The foot of each column robot holds a gear drive and electronics that need covering from hands and splashes. Please do the front half of the cover; a rear half meets it at y = 0.

Datum: floor and column axis. The base plate is 15.9 mm thick and 520 mm square, with corners cut at 45°, 35 mm back. A lid of the same outline has its underside at z = 397.7 mm. It is screwed to four posts and must seat on them; the cover hangs from it. Inside, a deck reaches x = ±235 and y = -250 mm at z = 318 to 334.

Two conduits come in at the front: an M32 gland at x = 0, z = 190 and an M25 gland at x = -150, z = 170. Beyond a knock from a boot there is no load. 24 a year.

This is a cover with no working load, so 1.9 mm DC01 sheet is enough. It welds easily to the lid and the other half, and paint keeps the water off.

One strip, laser cut and bent four times by 45°, follows the front half of the lid's outline: two sides 225 mm long, two facets and a 450 mm front. The facets stiffen the corners without a separate frame. The inner face stands at y = -258, so the deck's edge clears it by 8 mm.

The strip is 380.9 mm high. It meets the lid at the top and ends 1 mm above the base plate. If it touched the plate, it could keep the lid off its four posts.

The gland holes are 32.5 and 25.5 mm, 0.5 mm over the threads, and both lie in the flat front, where the lock nuts sit squarely.

CAD program (build123d, mm):

```python
"""Base front shell."""

from build123d import *

SHEET = 1.9
PLATE_16 = 15.88
RIVET_NUT = (6.1, 10)
BASE, BASE_FACET = 520, 35
BASE_LEG = (44.45, 302)
GLANDS = ((0, 190), (-150, 170))
GLAND_SIZES = {"Power gland": (32, 27), "Gland": (25, 20)}  # thread, bore
HATCH, HATCH_Z, HATCH_LAP = (290, 250), 175, 20
RING_HEIGHT = 50
DECK_Z = PLATE_16 + BASE_LEG[1]
RING_Z = DECK_Z + PLATE_16
FLANGE_Z = RING_Z + RING_HEIGHT
COLUMN_Z = FLANGE_Z + PLATE_16
Z = Vector(0, 0, 1)
CUT = Mode.SUBTRACT


def grid(dx, dy, x=0, y=0):
    """The corners of a rectangle about (x, y); two points if one side is 0."""
    return sorted({(x + i * dx / 2, y + j * dy / 2) for i in (-1, 1) for j in (-1, 1)})


def holes(diameter, points=((0, 0),), plane=Plane.XY):
    with Locations(*[plane.location * Pos(x, y) for x, y in points]):
        Hole(diameter / 2)


def rounded(width, height, corner, points=((0, 0),), plane=Plane.XY):
    with BuildSketch(plane) as sketch:
        with Locations(*points):
            RectangleRounded(width, height, corner)
    return sketch.sketch


def symmetric(half):
    """A half outline at +x, continued by its mirror image."""
    return [*half, *[(-x, y) for x, y in half[::-1]]]


def folded(path, thickness, plane=Plane.XZ):
    """The section of a bent sheet: the metal lies to the left of the path. A corner's third number is its inside radius."""
    near = [Vector(*p[:2]) for p in path]
    ways = [(b - a).normalized() for a, b in zip(near, near[1:])]
    lefts = [Z.cross(w) for w in ways]
    far = [p + (a + b) * (thickness / (1 + a.dot(b))) for p, a, b in zip(near, [lefts[0], *lefts], [*lefts, lefts[-1]])]
    with BuildSketch(plane) as sketch:
        Polygon(*near, *far[::-1], align=None)
        for k in range(1, len(path) - 1):
            radius = (*path[k], bend_radius(thickness))[2]
            outer, inner = (near[k], far[k]) if ways[k - 1].cross(ways[k]).Z > 0 else (far[k], near[k])
            fillet(sketch.vertices().sort_by_distance(inner)[0], radius)
            fillet(sketch.vertices().sort_by_distance(outer)[0], radius + thickness)
    return sketch.sketch


def bend_radius(thickness):
    return 2 if thickness < 2 else 4


HATCH_SCREWS = grid(HATCH[0] + HATCH_LAP, HATCH[1] + HATCH_LAP, y=HATCH_Z)
gland = True

half, facet = BASE / 2, BASE / 2 - BASE_FACET
with BuildPart() as shell:
    extrude(folded(symmetric([(-half, 0), (-half, -facet), (-facet, -half)]), SHEET, Plane.XY.offset(PLATE_16 + 1)), amount=COLUMN_Z - SHEET - PLATE_16 - 1, dir=Z)
    if gland:
        for (size, _), place in zip(GLAND_SIZES.values(), GLANDS):
            holes(size + 0.5, [place], Plane.XZ)
    else:  # the rear half's hatch and its rivet nuts; not cut in this front half
        extrude(rounded(*HATCH, 15, [(0, HATCH_Z)], Plane.XZ), amount=BASE, mode=CUT)
        holes(RIVET_NUT[0], HATCH_SCREWS, Plane.XZ)

result = shell.part
```
